A stepper's rotor has four toothed halves, each a stack of 0.5 mm sheets 11.5 mm long. This is the outermost sheet of each half: four a motor, 80,000 a year.

Datum: shaft axis, with the shaft's flat facing +y.

- Next sheet: four round pegs, 2.02 mm across and 0.25 mm high, at radius 10.5 on the diagonals, grip this sheet. Nothing may stand out of its free face.
- Shaft: 10 mm seat with a flat 4.3 mm from the axis; the sheets are glued on, and a comb in the grooves sets the exact half pitch while the glue cures.
- Stator: bore 32.7 mm with an air gap of 0.1 mm. The rotor is pushed in from the end.
- Teeth: 50. Two halves of one magnet pack face opposite ways and must stand half a tooth pitch apart, with the same sheet used in both.

The field alternates at up to 2,500 Hz. Holding torque is 1.7 N m over 92 sheets, so about 0.02 N m falls on each.

Turning the sheet over has to shift its teeth by half a pitch. I therefore set the first groove a quarter pitch, 1.8°, off the flat's normal; a turned sheet stands 1.8° off the other way.

It is stamped from 0.5 mm M400-50A, an electrical steel suited to the alternating field. The grooves are 1.2 mm wide and 0.9 mm deep with round bottoms, which leaves teeth of 0.84 mm at the 32.5 mm outside diameter.

The next sheet's pegs press into four 2 mm holes. These go right through: half-sheared pits would push pegs of their own out of the free face.

The bore is 10.05 mm and its flat lies at 4.36 mm, which leaves 0.025 and 0.06 mm for glue. With 0.06 mm over the flat a half can still turn about 1.4° either way, so the flat sets the teeth only roughly and the comb has to hold the half pitch until the glue has cured. A 0.3 mm chamfer is ground round the free face, because with 0.1 mm of air a sharp edge would catch on the stator as the rotor goes in.

The model, in build123d:

```python
"""Rotor end lamination. Its ground chamfer leads the rotor into the stator's bore."""

import math
from build123d import *

LEAD_IN = 0.3
SHEET = 0.5
GROOVE_W = 1.2
LOCK_D, LOCK_H, LOCK_GRIP = 2, 0.25, 0.02  # half-sheared pegs that interlock the sheets
ROTOR_D = 32.5
ROTOR_TEETH = 50
ROTOR_GROOVE_DEPTH = 0.9
GROOVE_PHASE = 90 + 360 / ROTOR_TEETH / 4  # a quarter pitch off the flat: a half that is turned over stands half a pitch off
ROTOR_LOCKS, ROTOR_LOCK_AT = 4, 10.5
SHEET_PLAY, FLAT_PLAY = 0.025, 0.06  # glue gaps of the sheets, round the ground seat and over its flat
SEAT_D, SEAT_FLAT = 10, 4.3


def polar(radius, angle):
    return radius * math.cos(math.radians(angle)), radius * math.sin(math.radians(angle))


def half_section(points):
    """A section to revolve about z, from (r, z) or (r, z, corner radius)."""
    with BuildSketch(Plane.XZ) as section:
        Polygon(*[p[:2] for p in points], align=None)
        for r, z, radius in (p for p in points if len(p) == 3):
            fillet(section.vertices().sort_by_distance((r, z, 0))[0], radius)
    return section.sketch


ROTOR_GROOVES = [GROOVE_PHASE + k * 360 / ROTOR_TEETH for k in range(ROTOR_TEETH)]
ROTOR_LOCK_SPOTS = [polar(ROTOR_LOCK_AT, 45 + k * 360 / ROTOR_LOCKS) for k in range(ROTOR_LOCKS)]


def interlocked(outline, spots, pierced):
    """One sheet of a stack. Its pegs go into the pits of the next; the end sheet has holes for them."""
    with BuildPart() as sheet:
        extrude(outline, amount=SHEET)
        with Locations(*[(x, y, SHEET) for x, y in spots]):
            Hole(LOCK_D / 2, SHEET if pierced else LOCK_H)
        if not pierced:
            with Locations(*spots):
                Cylinder((LOCK_D + LOCK_GRIP) / 2, LOCK_H, align=(Align.CENTER, Align.CENTER, Align.MAX))
    return sheet.part


def rotor_outline():
    with BuildSketch() as outline:
        Circle(SEAT_D / 2 + SHEET_PLAY)
        split(bisect_by=Plane.ZX.offset(SEAT_FLAT + FLAT_PLAY), keep=Keep.BOTTOM)
        bore = outline.sketch
        Circle(ROTOR_D / 2)
        add(bore, mode=Mode.SUBTRACT)
        with Locations(*[Location(polar(ROTOR_D / 2, angle), angle) for angle in ROTOR_GROOVES]):
            SlotOverall(2 * ROTOR_GROOVE_DEPTH, GROOVE_W, mode=Mode.SUBTRACT)
    return outline.sketch


r = ROTOR_D / 2
with BuildPart() as sheet:
    add(interlocked(rotor_outline(), ROTOR_LOCK_SPOTS, True))
    revolve(half_section([(r - LEAD_IN, 0), (r + LEAD_IN, 0), (r + LEAD_IN, 2 * LEAD_IN)]), Axis.Z, mode=Mode.SUBTRACT)

result = sheet.part
```
